- Closes the top of a robot's welded steel pedestal and carries the plate on which the robot stands.
- Datum: centre of the pedestal.
- Below: a square box, 650 mm outside with 10 mm walls, welded to this part.
- Above: a faced steel plate, 860 mm square, held by eight M20 screws at (±365, ±110) and (±110, ±365). They go in from below, and shims are added at each screw.
- Loads: 20 kN m overturning; 36 kN m about the upright axis if the robot hits its swivel stop.
- Indoors, in glass dust.
- Welding will pull this part slightly out of flat.
- 1,200 a year.

The plate must pass load from screws outside the box into the box's walls. The outer screws stand 40 mm beyond the wall. At 20 kN m each pulls 20 × 10⁶ × 365 / 581,300 = 12.6 kN, which bends a strip 100 mm wide and 20 thick at about 75 MPa. S235 bears that and welds readily.

It is one laser-cut blank, 960 mm square with R10 corners, so it stands 50 mm proud of the plate above on every side. The screw holes are 22 mm, which leaves 2 mm for weld distortion. If the swivel stop's moment made the screws slip, each would bear on its hole with 36,000 / (8 × 0.381) = 11.8 kN, or 30 MPa.

A 500 mm opening in the middle, well inside the walls, saves 31 kg. Four 8 mm tooling holes sit at ±290 mm. The upper plate carries the accurate face, so this one needs no facing.

CAD program (FreeCAD, mm):

```python
"""Top plate."""

import FreeCAD as App
import Part
from FreeCAD import Vector


def grid(first, second):
    return [(u, v) for u in first for v in second]


CLEAR = {3: 3.4, 4: 4.5, 5: 5.5, 6: 6.6, 8: 9, 10: 11, 12: 13.5, 16: 17.5, 20: 22}  # ISO 273
TOOLING_HOLE = 8
TOP_PLATE = {"side": 960, "thick": 20, "opening": 500, "tooling": grid((-290, 290), (-290, 290))}
MOUNT_BOLTS = {"size": 20, "at": grid((-365, 365), (-110, 110)) + grid((-110, 110), (-365, 365))}
PLATE_CORNER = 10


def pierced(plate, *holes):
    """A flat plate with round through holes (diameter, points)."""
    tools = [
        Part.makeCylinder(d / 2, TOP_PLATE["thick"] + 2, Vector(x, y, -1))
        for d, points in holes
        for x, y in points
    ]
    return plate.cut(tools)


side, thick = TOP_PLATE["side"], TOP_PLATE["thick"]
plate = Part.makeBox(side, side, thick, Vector(-side / 2, -side / 2, 0))
corners = [e for e in plate.Edges if e.BoundBox.ZLength > thick / 2]
plate = plate.makeFillet(PLATE_CORNER, corners)

plate = pierced(
    plate,
    (TOP_PLATE["opening"], [(0, 0)]),
    (CLEAR[MOUNT_BOLTS["size"]], MOUNT_BOLTS["at"]),
    (TOOLING_HOLE, TOP_PLATE["tooling"]),
)

result = plate
Part.show(result)
```
